What it does: passes the torque of a robot's forearm-roll joint from the gear to the forearm. Peak 454 N m, with about 690 N m of bending.

Heights run from the forearm's joint face into the joint.
- Forearm: 52 mm pilot bore, twelve M6 screws on a 68 mm circle reaching 10 mm in, and a 6 mm dowel on that circle standing 7 mm proud. A 0.2 mm friction shim lies between. The forearm must come off from outside while the gear stays shut.
- Crossed roller bearing 90 x 130 x 16, from 17 to 33 mm. Its inner ring is clamped by an M88 x 1 ring nut from the forearm's side, which centres on 90 mm.
- Gear cup: seat at 37 mm, pilot bore 36, eight M10 x 20 on a 50 mm circle through an 8 mm boss.
- Cable tube: 28 mm outside, bonded 16 mm deep from the gear's side.
- Cable liner: 30 mm outside, 26 long, clipped in from the forearm's side.
- Grease inside. 200 a year.

Because the forearm must come off with the gear shut, its screws come from outside and this piece holds the threads: M6 from the front, M10 from the back. The M6 drillings end at 15.2 mm and the M10 ones start at 17.5, so they never meet. With threads in both faces and a fine thread round the rim, 7075 is the alloy; it is turned from bar in two chuckings.

The twelve M6, at about 10 kN each on the friction shim, hold 12 × 10 × 0.4 × 34 mm = 1,600 N m, well over the 454. The dowel therefore only clocks the forearm. It enters a radial slot, 6.03 mm wide and 7 long, and leaves the centring to the pilot.

The bearing is pressed on a 90.015 mm journal against a 98 mm rim, and the ring nut closes it from the other side. A relief separates thread and journal. The spigot for the gear cup has only 0.02 mm clearance, since it centres the gear.

CAD program (build123d, mm):

```python
"""J4 hub."""

import math
from collections import namedtuple
from functools import cache
from build123d import *

LEAD = 0.5  # lead-in chamfer
PLAY = 0.03  # clearance of a pilot, taken off the spigot
BALL_GRIP = 0.015  # interference of a bearing ring, added to its journal
CENTRE_PLAY = 0.02  # of the three fits that centre a reducer: bearing and circular spline in the housing, flexspline on the hub; 0.03 off centre at worst
SLEEVE_PITCH = 1
SLEEVE_LAND = 2.5
SLEEVE_RELIEF = 2
CLAMP_GAP = 0.3  # the carrier stops short of the housing, so its screws clamp the outer ring whatever that ring's width
SHIM = 0.2  # friction shim under a hub, and between the flanges of a link
PASTE = 0.2  # gap for thermal paste between motor and housing, on the diameter
COVER_THICK, COVER_GAP, COVER_SCREW = 2.66, 0.15, 8  # the front bearing's cover stands clear of the plate, so its screws clamp the outer ring
SNAP_RING, SNAP_GROOVE = 1.5, 1.6  # in front of that bearing's inner ring: thickness, and width of its groove
SEAT_GROOVE = (1.3, 0.8)
SEAM = 0.5  # running gap at a joint's seam
PILOT_LENGTH = 5
PITCH = {2.5: 0.45, 3: 0.5, 4: 0.7, 5: 0.8, 6: 1, 8: 1.25, 10: 1.5, 12: 1.75, 14: 2}
RUN_OUT = {m: 2 * pitch for m, pitch in PITCH.items()}  # thread beyond a screw's tip
CORE = {2.5: 2.05, 3: 2.5, 4: 3.3, 5: 4.2, 6: 5, 8: 6.8, 10: 8.5, 12: 10.2, 14: 12}
CLEAR = {2.5: 2.9, 3: 3.4, 4: 4.5, 5: 5.5, 6: 6.6, 8: 9, 10: 11, 12: 13.5, 14: 15.5}
MODULES = dict(
    name=("Large", "Medium", "Small"),
    barrel=(192, 164, 104),  # width of the oval barrel
    oval=(42, 50, 22),  # how far it is drawn out, away from the branch
    neck=(190, 160, 98),  # diameter of neck and branch
    front=(28, 30, 19),  # length of the neck
    front_round=(6, 8, 5),
    blend=(6, 6, 4),  # where the branch meets the barrel
    rise=(124, 112, 86),  # seam to the branch's axis
    branch=(115, 106, 70),  # joint axis to the branch's face
    cap_round=(14, 18, 10),
    cap_radius=(90, 76, 47.5),  # the cap screws, about the two centres of the oval
    cap_angle=(23, 17, 32),  # the far pair; the near pair stands at 60 degrees
    cap_m=(4, 4, 3),
    cap_screw=(14, 14, 12),  # length
    cap_cord=(1, 1, 0.8),  # O-ring under its head
    cap_stop=(7, 7, 5.6),  # pad under each screw, which sets the gasket's squeeze
    mark=(180, 270, 90),  # zero mark on the branch, from +x toward +z
    wall=(7, 5, 4.5),
    end_wall=(22, 18, 16),  # of the branch
    pilot=(76, 60, 28),  # joint face: pilot bore
    face_screws=((12, 8, 94), (12, 6, 76), (8, 5, 39.5)),  # joint face: count, thread, circle
    face_thread=(15, 12, 11.5),
    dowel=((8, 20), (6, 16), (4, 12)),  # ISO 2338
    dowel_depth=(12, 9, 7),
    hub_screw=(40, 40, 30),  # length
    hub_sink=(14, 11, 9),  # its counterbore, between the bearing's seat and the flexspline's threads
    collar_screw=(30, 25, 20),  # length
    liner=((30, 26), (30, 26), (16.5, 18)),  # cable liner: outside, length
    roller=((110, 160, 20), (90, 130, 16), (50, 80, 13)),  # crossed roller bearing
    sleeve_thread=(108, 88, 49),  # on the hub, in front of that bearing
    register=(3, 3, 5),  # how deep its outer ring stands in the housing
    carrier_screws=((12, 6, 173), (12, 5, 147), (12, 3, 90)),
    carrier_screw=((30, 10), (30, 9), (20, 6)),  # length and engagement
    output_seal=((125, 145, 8), (100, 120, 12), (60, 72, 8)),
    hub_rim=(4, 4, 3),
    gear=(50, 40, 25),  # strain wave size: pitch circle in tenths of an inch
    gear_length=(64, 53, 37),
    spline=((170, 22), (135, 17), (85, 10)),  # circular spline
    spline_screws=((12, 8, 150), (12, 6, 120), (12, 4, 75)),
    spline_screw=((40, 13), (35, 11), (22, 7)),  # length and engagement
    boss=((80, 40, 9), (64, 36, 8), (40, 20, 7)),  # flexspline's boss: outside, bore, thickness
    boss_screws=((8, 14, 60), (8, 10, 50), (8, 6, 30)),
    boss_screw=(25, 20, 16),
    bulkhead=(185, 158, 98),  # outside
    cup_room=(132, 106, 66),  # bore of the bulkhead
    wave_length=(19, 17, 13),
    tube=((26, 30, 28), (26, 30, 28), (12.5, 15, 14.2)),  # cable tube: bore, outside, end seats
    tube_bearing=((30, 37, 4), (30, 37, 4), (15, 21, 4)),  # 6706, 6702, and the lip seal of the same size
    shaft_bore=(34, 34, 18),
    shaft_chamber=(45, 45, None),  # the bore is widened under the rotor, for lightness
    nose=(45, 45, 25),  # seats of wave generator and brake disc
    circlip=((42.5, 1.85, 1.75), (42.5, 1.85, 1.75), (23.9, 1.3, 1.2)),  # DIN 471: groove, its width, ring
    key=((6, 14, 3.5), (6, 14, 3.5), (4, 10, 2.5)),  # DIN 6885 A: width, length, depth in the shaft
    shaft_seal=((48, 62, 8), (48, 62, 8), (28, 40, 7)),
    ball=((50, 65, 7), (50, 65, 7), (30, 42, 7)),  # 6810, 6806
    snap_ring=((49, 53.8), (49, 53.8), (29.2, 34)),  # groove, outside
    cover=(82, 82, 54),  # of the front bearing
    cover_screws=((6, 2.5, 73), (6, 2.5, 73), (6, 2.5, 47.5)),
    spring=((60, 64.5, 0.6, 4), (60, 64.5, 0.6, 4), (37, 41.5, 0.5, 3)),  # bore, outside, thickness, waves
    plate=((171, 14, 3), (142, 14, 3), (87, 10, 4)),  # motor plate: diameter, thickness, spigot
    stator=((132, 101, 50), (115, 87, 32), (70, 51, 20)),  # outside, bore, stack
    winding=(6.5, 6.5, 5),  # height of the end windings
    rotor_bore=(85, 72, 40),
    rotor_seat=(56, 56, 40),  # on the shaft
    rotor_stop=(4, 4, 1.5),  # thickness of the shaft's flange
    rotor_lip=(2, 2, 0),  # shoulder of the rotor's hub; the small rotor sits on the shaft itself
    can=((146, 171, 8), (125, 142, 7), (74, 87, 4)),  # outside, flange, flange thickness
    can_screws=((4, 4, 158), (4, 4, 134), (4, 3, 80.5)),
    can_screw=(16, 14, 10),
    seat_end=(50, 42, 24),  # toward the branch, where the motor's seat in the housing ends and leaves a way for the cables
    grommet=((4.2, 6.5, 8.5, 5), (4.2, 6.5, 8.5, 5), (2, 4, 5.5, 3)),  # of a motor lead: bore, hole, flange, length
    bridge=((84, 16), (84, 13), (44, 6)),  # heat bridge from the board's power stage to the housing: width of its pad, thickness
    bridge_front=(56, 56, 36),  # from the axis
    bridge_foot=(8, 8, 5),
    ledge=((176, 20, 22), (188, 14, 18), (130, 9, 13)),  # the two ledges that it stands on: height, width, spot face
    bridge_screws=((4, 16, 146), (4, 16, 122), (3, 10, 64)),  # thread, length, spacing
    brake=((125, 22), (110, 22), (70, 19)),
    brake_screws=((3, 4, 113), (3, 4, 98), (3, 3, 60)),
    brake_screw=(30, 30, 25),
    ring=((42, 48, 64), (42, 48, 64), (24, 29, 42)),  # motor encoder ring: bore, recess, outside
    standoff_circle=(90, 90, 58),
    board=((58, 45, 38), (58, 45, 38), (38, 22, 24)),  # drive board: radius, drawn out by, centre hole
    guide_mouth=(None, None, (14, 4.5)),  # one opening under the guide where cables and hose leave the tube too close for walls between them
    board_notch=(6, 6, 2),  # how far that hole is drawn out, under the cables
    clamp=((19, 9), (19, 9), (10, 7)),  # cable clamp: from the axis to its straight edge, height
    clamp_screws=((3, 16), (3, 16), (2.2, 12)),  # diameter, length
    clamp_pair=((15, 25), (15, 25), (7.5, 14)),  # the two beside the cables: distance from the axis, spacing
    clamp_third=((15, 4), (15, 4), (7.8, -5.2)),  # the one beside the hose
    board_flat=(51, 51, 33),  # its edge on the branch side
    plug=((30, 24, 11), (30, 24, 11), (16, 13, 8)),  # power plugs: width, length, height
    plug_pins=((20, 10, 4.5), (20, 10, 4.5), (10, 5, 2)),  # their three power pins: distance behind the mouth, pitch, hole
    branch_plug=(46, 46, 28),  # its mouth, from the axis
    riser=(79, 70.5, 42.5),  # where the harness climbs beside the motor
    hose_ways=((340, 125), (340, 125), (270, 120)),  # the way that the hose leaves the clamp, and the way that it enters its union
    union_lift=(11, 11, 13),  # the union's height over the board
    power_d=(8, 8, 4.5),  # cables
    bus_d=(4, 4, 3),
    phase_d=(4, 3.4, 1.8),  # each of three motor leads
)
SPLINE_PILOT = 5  # depth of the circular spline's seat
PLATE_PILOT = 2
CAN_END = 10
TUBE_SEAT = 16
LINER_GROOVE = 3
GUIDE_RIM = 1.5
PAD_GAP = 1.5
STANDOFF = 8
PCB = 1.6
Plug = namedtuple("Plug", "body rows key")  # width, length, height; each row's distance behind the mouth, pitch, hole and pins; where its key stands across it
SIGNAL_ROW, MOTOR_KEY = (2.54, 0.8), 0.3  # pitch and hole of a power plug's small pins; the motor's plug has its key to one side


class Module:
    """One size of joint, with the heights of its stack above the seam."""

    def __init__(self, column, **changes):
        vars(self).update({name: row[column] for name, row in MODULES.items()} | changes)
        self.roller_top = self.front + self.register
        self.carrier_top = self.front - CLAMP_GAP
        self.roller_z = self.roller_top - self.roller[2]
        self.roller_lip = (self.roller[0] + self.roller[1]) / 2 + 4
        self.land_z = self.roller_z - SLEEVE_LAND
        self.thread_top = self.land_z - SLEEVE_RELIEF
        self.relief = self.sleeve_thread - 1.5 * SLEEVE_PITCH
        self.sleeve_step = self.land_z - SLEEVE_RELIEF / 2
        self.seal_z = 2 * SEAM
        self.hub_top = self.roller_top + self.hub_rim
        self.hub_end = self.hub_top + 4
        self.face_grip = self.face_thread - RUN_OUT[self.face_screws[1]]
        self.hub_seat = self.hub_screw - self.face_grip
        self.collar_floor = self.collar_screw - self.face_grip
        self.carrier_thread = self.carrier_screw[1] + RUN_OUT[self.carrier_screws[1]]
        self.spline_thread = self.spline_screw[1] + RUN_OUT[self.spline_screws[1]]
        self.boss_thread = self.boss_screw - self.boss[2] + RUN_OUT[self.boss_screws[1]]
        self.can_thread = self.can_screw - self.can[2] + RUN_OUT[self.can_screws[1]]
        self.liner_top = self.liner[1] - PILOT_LENGTH
        self.liner_groove = self.liner_top - LINER_GROOVE - 1
        self.carrier_seat = self.front + self.carrier_screw[1] - self.carrier_screw[0]
        self.pitch_circle = round(2.54 * self.gear, 1)
        self.spline_top = self.hub_top + self.gear_length
        self.spline_z = self.spline_top - self.spline[1]
        self.spline_recess = round(self.pitch_circle + 5)
        self.spline_seat = self.spline_z - self.spline_screw[1] + self.spline_screw[0]
        self.floor = self.spline_z + SPLINE_PILOT
        self.plate_z = self.spline_top - PLATE_PILOT
        self.wave_top = self.plate_z - 1
        self.wave_z = self.wave_top - self.wave_length
        self.nose_z = self.wave_z - 7
        self.can_z = self.spline_top + self.plate[1]
        self.seat, self.seat_top = self.plate[0] + PASTE, self.can_z + self.can[2]
        self.motor_way = self.plate[0] + 1
        self.plate_top = self.can_z + self.plate[2]
        self.ball_z = self.plate_top - self.ball[2]
        self.ball_lip = self.ball[1] - 4
        self.plate_face = self.plate_top - COVER_GAP
        self.cover_thread = round(COVER_SCREW - COVER_THICK + RUN_OUT[self.cover_screws[1]], 1)
        self.snap_z = self.ball_z - SNAP_GROOVE
        self.journal_z = self.snap_z - SNAP_RING
        self.stack_z = self.plate_top + self.winding + 2.5
        self.stack_top = self.stack_z + self.stator[2]
        self.rotor_z = self.stack_z - self.rotor_lip
        self.chamber_ends = (self.stack_z, self.stack_top + self.winding)
        self.lead_z = self.stack_top + self.grommet[1] / 2 + 1.25
        self.lead_depth = (self.can[0] - self.stator[0]) / 2 + 4
        self.rear_ball_z = self.stack_top + self.winding + 3.5
        self.creep_z = self.rear_ball_z + (self.ball[2] - SEAT_GROOVE[0]) / 2
        self.brake_z = self.rear_ball_z + CAN_END
        self.brake_top = self.brake_z + self.brake[1]
        self.key_z = (self.wave_z + self.wave_length / 2, self.brake_z + self.brake[1] / 2 - 1)
        self.shaft_top = self.brake_top + 4
        self.reader_z = self.brake_top + STANDOFF
        self.tube_top = self.reader_z - 1
        self.guide_z = self.reader_z + PCB
        self.board_z = self.guide_z + STANDOFF
        self.board_top = self.board_z + PCB
        self.clamp_z = self.board_top + GUIDE_RIM
        self.bridge_top = self.board_z - PAD_GAP
        self.bridge_back = self.bridge_front + self.bridge[1]
        self.bridge_thread = self.bridge_screws[1] - self.bridge_foot + RUN_OUT[self.bridge_screws[0]]
        self.power_plug, self.motor_plug = [Plug(self.plug, ((*self.plug_pins, 3), (0.35 * self.plug_pins[0], *SIGNAL_ROW, pins)), key) for pins, key in ((6, 0), (2, MOTOR_KEY))]


FOREARM_FACE = Module(1, pilot=52, face_screws=(12, 6, 68))
DOWN = (Align.CENTER, Align.CENTER, Align.MAX)


def outline(corners):
    """Corners (diameter, z) or (diameter, z, chamfer) of a closed half section, as points (radius, z)."""
    plain, points = [Vector(c[0] / 2, c[1]) for c in corners], []
    for k, corner in enumerate(corners):
        beside = (plain[k - 1], plain[(k + 1) % len(plain)])
        ends = [plain[k] + (p - plain[k]).normalized() * corner[2] for p in beside] if len(corner) > 2 else [plain[k]]
        points += [(p.X, p.Y) for p in ends]
    return points


def half_section(corners):
    with BuildSketch(Plane.XZ, mode=Mode.PRIVATE) as section:
        with BuildLine():
            Polyline(*outline(corners), close=True)
        make_face()
    return section.sketch


def polar(radius, angle):
    return radius * math.cos(math.radians(angle)), radius * math.sin(math.radians(angle))


def circle_of(screws, start=0):
    count, _, diameter = screws
    return [polar(diameter / 2, start + k * 360 / count) for k in range(count)]


def facing_up(z):
    return Plane.XY.offset(z)


def facing_down(z):
    return Plane((0, 0, z), x_dir=(1, 0, 0), z_dir=(0, 0, -1))


def holes(face, spots, diameter, depth):
    with Locations(face):
        with Locations(*spots):
            Cylinder(diameter / 2, depth, align=DOWN, mode=Mode.SUBTRACT)


def tapped(face, spots, m, depth):
    """Blind threads, drilled three pitches deeper."""
    holes(face, spots, m, depth)
    holes(face, spots, CORE[m], depth + 3 * PITCH[m])


def dowel_spots(j):
    """One dowel on the screws' circle, between two of them."""
    return [(0, j.face_screws[2] / 2)]


def slot_depth(j):
    return j.dowel[1] - j.dowel_depth + 1


def slot_size(dowel):
    return dowel[0] + 1, dowel[0] + PLAY


def slot_floor(j, z):
    """Its x lies along the radius."""
    return Plane((*dowel_spots(j)[0], z + slot_depth(j)), x_dir=(0, 1, 0), z_dir=(0, 0, -1))


def dowel_slot(dowel, floor, depth):
    """The pilot centres a face; the dowel, in this slot, only clocks it."""
    with BuildSketch(floor, mode=Mode.PRIVATE) as slot:
        SlotOverall(*slot_size(dowel))
    extrude(slot.sketch, amount=depth, mode=Mode.SUBTRACT)


def face_spots(j):
    return circle_of(j.face_screws, 180 / j.face_screws[0])


def hub_section(j):
    pilot, spigot, tube_z = j.pilot - PLAY, j.boss[1] - CENTRE_PLAY, j.hub_end - TUBE_SEAT
    journal, rim, way, groove_z = j.roller[0] + BALL_GRIP, j.output_seal[0] - 2, j.tube[0] + SEAM, j.liner_groove
    return [(j.liner[0], -PILOT_LENGTH, LEAD), (pilot, -PILOT_LENGTH, LEAD), (pilot, SHIM), (j.sleeve_thread, SHIM, 0.7),
            (j.sleeve_thread, j.thread_top), (j.relief, j.thread_top), (j.relief, j.land_z), (journal, j.land_z, 0.3),
            (journal, j.roller_top), (rim, j.roller_top), (rim, j.hub_top, LEAD), (spigot, j.hub_top), (spigot, j.hub_end, LEAD),
            (j.tube[2], j.hub_end, 0.3), (j.tube[2], tube_z), (way, tube_z), (way, j.liner_top), (j.liner[0], j.liner_top),
            (j.liner[0], groove_z + LINER_GROOVE), (j.liner[0] + 1, groove_z + LINER_GROOVE), (j.liner[0] + 1, groove_z), (j.liner[0], groove_z)]


def boss_spots(j):
    return circle_of(j.boss_screws)


def hub(j, threaded=False):
    """Joins the flexspline to the next link, through the output bearing. threaded: its screws come from the link's side."""
    with BuildPart() as body:
        revolve(half_section(hub_section(j)), Axis.Z)
        if threaded:
            tapped(facing_down(SHIM), face_spots(j), j.face_screws[1], j.face_thread)
        else:
            holes(facing_up(j.hub_top), face_spots(j), CLEAR[j.face_screws[1]], j.hub_top - SHIM)
            holes(facing_up(j.hub_top), face_spots(j), j.hub_sink, j.hub_top - j.hub_seat)
        tapped(facing_up(j.hub_top), boss_spots(j), j.boss_screws[1], j.boss_thread)
        dowel_slot(j.dowel, slot_floor(j, SHIM), slot_depth(j))
    return body.part


@cache
def make_j4_hub():
    return hub(FOREARM_FACE, threaded=True)


result = make_j4_hub()
```
